Once per turn this cam must move a table 45 degrees during 270 degrees of input, then hold it locked for 90, without play either way. The table axis crosses at right angles, 110 mm from the cam axis; eight rollers, 26 mm across, point out from it every 45 degrees, level with the cam axis, and reach from 62 to 76 mm radius, on a hub of 61 mm radius. The shaft is 45.98 mm with a 14 x 9 x 56 key standing 3.5 mm proud, in line with the table at the dwell's end; clamping threads start 48 mm either side of the middle; the cam enters through a 132 x 112 mm opening. One roller presses with up to 3,600 N, in oil; 400 a year, in a shop without a cam grinder.

Rollers that fan out at 45 degrees suggest a wedge-shaped rib gripped between two neighbours, on a body waisted to follow their circle. The rib runs straight round for the dwell, which locks the table, then winds sideways by the modified sine law.

Contact pressure reaches about 1,100 MPa near the ends, where only some 8 mm of roller bears. With no way to grind the track, 41CrAlMo7 is turned, bored true, cut on five axes, nitrided with little distortion, then lapped and polished.

The body is 110 mm across, which passes the opening, and 100 mm long, enough to hold a roller out to 48 degrees. Each flank bears from 2 degrees, so the next roller takes hold first; outside 2 to 48 degrees it falls back 0.3 mm to ease entry. The track floor clears the roller tips by 3 mm. It leaves 8 mm of wall over the bore and about 5 at the keyway's corner, the thinnest place.

The part in FreeCAD (millimetres):

```python
"""Cam. Right-hand globoidal cam: at every angle two rollers grip its rib from opposite sides"""

import math
import FreeCAD as App
import Part
from FreeCAD import Vector

CENTRES = 110
STOPS, INDEX = 8, 270  # stations, and degrees of input for one move
STEP = 360 / STOPS
KEY_W = 14
KEY_HUB = 3.8
ROLLER_D = 26
STUD_SEAT_R = 60
CAM_D, CAM_L, CAM_BORE = 110, 100, 46
THROAT_R, TRACK_R, ROOT_R = 63, 79, 2.5  # waist and track floor are arcs about the table's axis
BEARS = (2, 48)  # degrees off the line of centres between which a roller bears on the rib: more than one step
RELIEF, RAMP = 0.3, 10  # outside them the flank falls back so far, over so many degrees
RIB_END, RIB_TAPER = 7, 18  # from this angle on, the rib's idle side is cut back until the rib ends


def modified_sine(t):
    """Share of the move done, and its rate, at the share t of the index angle."""
    if t > 0.5:
        done, rate = modified_sine(1 - t)
        return 1 - done, rate
    a, size, speed, start = (4 * math.pi * t, 1 / 4, 1, 0) if t < 1 / 8 else (math.pi * (1 + 4 * t) / 3, 9 / 4, 3, 2)
    return (start + math.pi * t - size * math.sin(a)) / (4 + math.pi), math.pi * (1 - speed * math.cos(a)) / (4 + math.pi)


def table_motion(angle):
    """The table's angle, and its speed over the cam's, at this input angle. The dwell begins with the keyways up; the move starts when they face the table."""
    turns, rest = divmod(angle - (360 - INDEX), 360)
    done, rate = modified_sine(min(rest / INDEX, 1))
    return STEP * (turns + done), rate * STEP / INDEX


def eased(degrees):
    """Rises smoothly from 0 to 1 along a ramp."""
    return math.sin(math.pi / 2 * min(max(degrees / RAMP, 0), 1)) ** 2


def track_point(angle, side, r, inset=0):
    """A point of the track beside a roller's line of contact, r from the table's axis. Only the flank toward the cam's middle bears."""
    table, ratio = table_motion(angle)
    swing = table - STEP / 2
    off = -side * swing
    across = ROLLER_D / 2 - inset + RELIEF * (eased(BEARS[0] - off) + eased(off - BEARS[1]))
    lead = math.atan2(r * ratio, CENTRES - r * math.cos(math.radians(swing)))
    opening = (RIB_TAPER + TRACK_R - r) * eased((-off - RIB_END) / 1.5)
    on_roller = Vector(side * (across * math.cos(lead) + opening), -r, -side * across * math.sin(lead))
    on_table = App.Rotation(Vector(0, 0, 1), swing).multVec(on_roller)
    return App.Rotation(Vector(1, 0, 0), angle).multVec(on_table + Vector(0, CENTRES, 0))


def spline(points):
    curve = Part.BSplineCurve()
    curve.interpolate(Points=points, Parameters=[0.0, 1.0, 2.0, 3.0])
    return curve.toShape()


def track_section(angle):
    foot = TRACK_R - ROOT_R
    flank = [(STUD_SEAT_R + (foot - STUD_SEAT_R) * k / 3, 0) for k in range(4)]
    root = [(foot + ROOT_R * math.sin(k * math.pi / 6), ROOT_R * (1 - math.cos(k * math.pi / 6))) for k in range(4)]
    flank_1, root_1, flank_2, root_2 = [
        spline([track_point(angle, side, *p) for p in curve]) for side in (-1, 1) for curve in (flank, root)
    ]
    mouth, floor = [
        Part.makeLine(track_point(angle, -1, *p), track_point(angle, 1, *p)) for p in (flank[0], root[-1])
    ]
    return Part.Wire([flank_1, root_1, floor, root_2, flank_2, mouth])


# solid, not ruled, not closed, up to degree 8
track = Part.makeLoft([track_section(angle) for angle in range(-180, 631, 5)], True, False, False, 8)

end, along = Vector(-CAM_L / 2, 0, 0), Vector(1, 0, 0)
cam = Part.makeCylinder(CAM_D / 2, CAM_L, end, along).cut(Part.makeCylinder(CAM_BORE / 2, CAM_L, end, along))
cam = cam.makeChamfer(1, [e for e in cam.Edges if isinstance(e.Curve, Part.Circle)])
cam = cam.cut(Part.makeTorus(CENTRES, THROAT_R).rotated(Vector(0, 0, 0), Vector(0, 1, 0), 90))
cam = cam.cut(Part.makeBox(CAM_L, KEY_W, CAM_BORE / 2 + KEY_HUB, Vector(-CAM_L / 2, -KEY_W / 2, 0)))
cam = cam.cut(track)

result = cam
Part.show(result)
```
